Design the coupling nut of an ST fibre plug. Fingers push and turn it to lock the plug on an adapter. Lengths in mm from the front of the plug's body.

- Adapter: its barrel needs a 7.15 bore. Two opposite pins, 1.5 thick, engage at 7.7 diameter. With the plug mated, their centres lie at 4.25.
- Body: 6.0 collar with its rear face at 6.1; then 4.5 across to a step at 10.2; then 4.0.
- Spring: on the collar's rear face, 5.9 outside, 9.0 free, 2.54 N/mm. It pushes the nut back and must give 8 to 12 N when mated.
- A clip, 7.0 across and 0.6 thick, holds the nut from behind; its front face is at 13.4.
- Locks within a quarter turn and can't shake loose.
- Takes a 50 N pull on the cable, 500 matings, −5 to 65 °C.
- 100,000 a year.

Slots, ribs and an inner shoulder would take many cuts on a lathe and mill, so I die-cast the nut in zinc, tumble it and plate it with copper and nickel. Two slides form the rim, waist and slots; the ribs lie along the pull.

The 0.8 mm shoulder has a 4.2 bore: the body's tail passes, its 4.5 step doesn't. Between clip and step the nut slides 2.4 mm. Mated, the spring is 5.4 long and gives 9.1 N.

The pins pass under a closed rim into 1.8 mm legs, go round a lip and settle in 1.7 mm detents after about 41 degrees. The lip reaches 0.9 mm behind the detent's front, so the nut must be pushed from 9.1 to 11.4 N before it can turn back. The waist there is 0.6 mm thick; 50 N on two pins gives about 28 MPa.

ST plugs lock clockwise seen from the cable. The pins stand still while the nut turns, so each slot runs anticlockwise from its leg to its detent. Slots of the other hand would lock the nut anticlockwise, the way that fingers turn to free an ST plug.

Twenty ribs on a 9.4 mm diameter give grip, and a 7.6 mm recess hides the clip while the plug is unmated. Mated, the nut sits 1.1 mm further forward and bares it.

The part in OpenSCAD (millimetres):

```openscad
/*
ST bayonet nut. x runs from the nut's own front toward the cable; that front
is 1.6 behind the body's when the nut rests on the clip.
*/

$fn = 96;
eps = 0.01;

NUT_BORE = 7.15;
NUT_D = 9.4;
NUT_L = 12.5;
RIM_L = 1.6;
NUT_R = 0.8;
WAIST_D = 8.4;
GRIP_X = 5.6;
GRIP_ROOT_D = 8.7;
NUT_RIBS = 20;
NUT_RIB_R = 0.6;
LEG_Y = -1.3;
LEG_W = 1.8;
DETENT_Y = 1.4;
DETENT_W = 1.7;
DETENT_X = 3.0;
LIP_X = 3.9;
SHOULDER_X = 11.0;
SHOULDER_T = 0.8;
SHOULDER_BORE = 4.2;
RECESS_D = 7.6;
DRAFT = tan(0.6);
NUT_MOUTH = [
    [0, NUT_BORE / 2 + GRIP_X * DRAFT],
    [GRIP_X, NUT_BORE / 2],
    [SHOULDER_X, NUT_BORE / 2 - 0.2],
    [SHOULDER_X, SHOULDER_BORE / 2],
    [SHOULDER_X + SHOULDER_T, SHOULDER_BORE / 2]
];

grip_l = NUT_L - GRIP_X;
recess_x = SHOULDER_X + SHOULDER_T;
taper = grip_l * DRAFT;

// Points of an arc from angle a0 to a1
function arc(centre, r, a0, a1) =
    let (n = ceil($fn * abs(a1 - a0) / 360))
    [for (i = [0:n])
        let (a = a0 + (a1 - a0) * i / n)
        centre + r * [cos(a), sin(a)]];

// Turns a profile of [x, radius] points about the x axis
module revolve(profile) {
    rotate([0, 90, 0])
        rotate_extrude()
            polygon([for (p = profile) [p[1], p[0]]]);
}

// Room for the adapter's two pins under the nut's rim.
module pin_ways() {
    translate([-eps, 0, 0])
        rotate([90, 0, 90])
            linear_extrude(RIM_L + 2 * eps)
                intersection() {
                    circle(d = WAIST_D);
                    for (a = [0, 180])
                        rotate(a)
                            translate([LEG_Y - LEG_W / 2, -WAIST_D])
                                square([LEG_W, WAIST_D]);
                }
}

// Ribbed grip, rounded off at the back
module envelope() {
    revolve(concat(
        [[0, 0], [0, NUT_D / 2 + 0.1]],
        arc([NUT_L - NUT_R, NUT_D / 2 + 0.1 - NUT_R], NUT_R, 90, 0),
        [[NUT_L + eps, NUT_D / 2 + 0.1 - NUT_R], [NUT_L + eps, 0]]
    ));
}

module grip() {
    intersection() {
        translate([GRIP_X, 0, 0])
            rotate([0, 90, 0])
                union() {
                    cylinder(h = grip_l, r1 = GRIP_ROOT_D / 2, r2 = GRIP_ROOT_D / 2 - taper);
                    for (i = [0:NUT_RIBS - 1])
                        rotate(i * 360 / NUT_RIBS)
                            translate([NUT_D / 2 - NUT_RIB_R, 0, 0])
                                cylinder(h = grip_l, r1 = NUT_RIB_R, r2 = NUT_RIB_R - taper);
                }
        envelope();
    }
}

// Rim and waist
module front() {
    revolve(concat(
        [[0, 0]],
        arc([0.4, NUT_D / 2 - 0.4], 0.4, 180, 90),
        arc([RIM_L - 0.4, NUT_D / 2 - 0.4], 0.4, 90, 0),
        [[RIM_L, WAIST_D / 2], [GRIP_X + eps, WAIST_D / 2], [GRIP_X + eps, 0]]
    ));
}

// Bore, spring shoulder and the clip's recess
module bore() {
    revolve(concat(
        [[-eps, 0], [-eps, NUT_MOUTH[0][1]]],
        NUT_MOUTH,
        [[recess_x, RECESS_D / 2],
         [NUT_L, RECESS_D / 2 + 0.05],
         [NUT_L + eps, RECESS_D / 2 + 0.05],
         [NUT_L + eps, 0]]
    ));
}

// Two bayonet slots: leg, passage behind the lip, detent; the first is cut
// toward -z, so the nut locks clockwise seen from the cable
low = DETENT_Y - DETENT_W / 2;
high = DETENT_Y + DETENT_W / 2;
centre_x = DETENT_X + DETENT_W / 2;

module slot() {
    translate([0, 0, -NUT_D])
        linear_extrude(NUT_D)
            polygon(concat(
                [[GRIP_X + 2 * eps, high],
                 [GRIP_X + 2 * eps, LEG_Y - LEG_W / 2],
                 [RIM_L, LEG_Y - LEG_W / 2],
                 [RIM_L, LEG_Y + LEG_W / 2],
                 [LIP_X - 0.4, LEG_Y + LEG_W / 2],
                 [LIP_X, LEG_Y + LEG_W / 2 + 0.4],
                 [LIP_X, low]],
                arc([centre_x, DETENT_Y], DETENT_W / 2, 270, 90)
            ));
}

module nut() {
    difference() {
        union() {
            grip();
            // The slots end at the front face of the grip
            difference() {
                front();
                slot();
                rotate([180, 0, 0]) slot();
                pin_ways();
            }
        }
        bore();
    }
}

nut();
```
